- Purpose: one of three studs by which a D1-4 spindle draws a lathe chuck onto its nose.
- Datum: the chuck's seating face and the stud's own axis.
- Spindle side: a 16.7 mm hole. The cam needs a hollow of R10, its axis 17.5 mm from the face and 13.95 mm from the stud's axis. That hollow runs parallel to the cam, 15.6° anticlockwise, seen from the chuck's front, from the chuck's radius through the stud.
- Pull: up to 5 kN, acting about 6 mm off the stud's axis.
- Chuck side: a blind hole, 16 mm wide for 5 mm, then M10 × 1 down to 18 mm.
- Against turning: an M6 screw head, 10 mm across, stands 11.5 mm from the stud's axis, at right angles to that radius, on the side away from the cam.
- A fitter sets the depth by whole turns and must see when it is right.
- Coolant and handling; 9,000 a year.

The off-centre pull sets the steel. If the 8.5 mm thread relief took it all, it would see 88 MPa of tension and about 500 MPa of bending, some 590 MPa together. Plain C45 would yield. Hardened and tempered 42CrMo4 holds about 900 MPa and stays tough.

The stud is turned and threaded from bar. Its 15.9 mm shank stands 30 mm out and enters the chuck by 3.5 mm, in a counterbore 5 mm deep, so it can go one turn deeper.

The cam notch is milled 4 mm deep at R10, turned by 15.6° so the cam bears across its width. On the other side a flute, 1.8 mm deep, clears the lock screw's head by 0.35 mm. It runs the whole length of the shank, so it works at any setting. A fine groove marks the right depth when it is flush with the seating face. Blackening slows rust.

CAD program (build123d, mm):

```python
"""Camlock stud."""

from math import radians, tan
from build123d import *

EDGE = 0.5
STUD_D = 15.9
STUD_OUT = 30
STUD_IN = 3.5
STUD_THREAD, STUD_PITCH, STUD_THREAD_L = 10, 1, 12  # M10 x 1
STUD_NECK_D, STUD_NECK_L, LINE_DEPTH = 8.5, 2, 0.3  # thread relief and setting line
CAM_R, CAM_Z, CAM_DEPTH = 10, -17.5, 4  # notch for the spindle's cam
CAM_ANGLE = 15.6  # each radial cam lies so far round from its stud (ISO 702-2), and the notch runs parallel to it
FLUTE_R, FLUTE_DEPTH = 6, 1.8  # flute for the lock screw's head


def turned(*points):
    """The half section of a round piece, from (radius, z) corners."""
    with BuildSketch(Plane.XZ) as section:
        Polygon(*points, align=None)
    return section.sketch


r, thread_r, end = STUD_D / 2, STUD_THREAD / 2, STUD_IN + STUD_THREAD_L
line = LINE_DEPTH * tan(radians(30))  # the setting line stands flush with the seating face
with BuildPart() as stud:
    revolve(turned(
        (0, -STUD_OUT), (r - 2 * EDGE, -STUD_OUT), (r, 2 * EDGE - STUD_OUT), (r, -line), (r - LINE_DEPTH, 0), (r, line),
        (r, STUD_IN), (STUD_NECK_D / 2, STUD_IN), (STUD_NECK_D / 2, STUD_IN + STUD_NECK_L), (thread_r, STUD_IN + STUD_NECK_L),
        (thread_r, end - STUD_PITCH), (thread_r - STUD_PITCH, end), (0, end)))
    with Locations(Rot(Z=CAM_ANGLE)), Locations((0, r - CAM_DEPTH + CAM_R, CAM_Z)):
        Cylinder(CAM_R, STUD_D, rotation=(0, 90, 0), mode=Mode.SUBTRACT)
    with Locations((0, FLUTE_DEPTH - r - FLUTE_R)):
        Hole(FLUTE_R)

result = stud.part
```
